Plastic slide pads guide one boom tube inside another. With nominal tubes 1 mm is left between pad and sliding tube, but real tubes vary and pads wear. This part goes behind a pad to set the play.
- The pad is 80 × 60 mm with 6 mm corner radii, and bears on the flat inner face of the outer tube.
- Two M4 screws, 50 mm apart on the pad's long middle line, pass through into threaded inserts 5 mm in diameter in its back.
- It must support the whole pad, and a fitter must be able to add or remove it on site.
- Damp and dust reach it.
- Three are fitted to each machine, 600 a year, besides spares.

Play is set in steps, so the thickness is the main choice. At 0.5 mm, one shim leaves 0.5 mm of play with nominal tubes, none suits a tight pair, and two close the gap as the pad wears. One thickness means one spare to stock.

The outline copies the pad, 80 × 60 mm with 6 mm corners, so the pad's whole back lies on it. The two holes are 4.5 mm: they clear the M4 screws but are smaller than the 5 mm inserts, which therefore can't be drawn out of the pad when the screws are tightened.

It is laser-cut from galvanised sheet, which needs no coating afterwards; paint would add an uncertain thickness to a part whose only job is thickness.

CAD program (build123d, mm):

```python
"""Mouth shim."""

from build123d import *

CLEAR = {3: 3.4, 4: 4.5, 5: 5.5, 6: 6.6, 8: 9, 10: 11, 12: 13.5}  # ISO 273 medium
PAD_W = 80
PAD_L = 60
PAD_PITCH = 50
PAD_WEAR = 0.8
SHIM_T = 0.5  # none, one or two under each pad set the play between the two tubes
SIDES = (1, -1)  # right, left


def outline(*corners):
    """A polygon; a third number rounds that corner."""
    with BuildSketch() as sketch:
        Polygon(*[c[:2] for c in corners], align=None)
        for x, y, *r in corners:
            if r:
                fillet(sketch.vertices().sort_by_distance((x, y, 0))[0], r[0])
    return sketch.sketch


def holes(d, *points):
    with Locations(*points):
        Hole(d / 2)


def sunk(screw, *places, below=0):
    with Locations(*places):
        CounterSinkHole(CLEAR[screw] / 2, 1.12 * screw + below, counter_sink_angle=90)


def block(size, at=(0, 0, 0), r=0, mode=Mode.ADD):
    """A box that stands on the point at, its upright edges rounded."""
    w, d = size[0] / 2, size[1] / 2
    extrude(Pos(*at) * outline(*[(x, y, r)[: 3 if r else 2] for x, y in ((-w, -d), (w, -d), (w, d), (-w, d))]), size[2], mode=mode)


length = PAD_L
t = SHIM_T
hole = CLEAR[4]
width = PAD_W

with BuildPart() as pad:
    block((width, length, t), r=6)
    if hole:
        holes(hole, *[(s * PAD_PITCH / 2, 0) for s in SIDES])
    else:
        sunk(5, *[(s * PAD_PITCH / 2, 0, t) for s in SIDES], below=PAD_WEAR)

result = pad.part
```
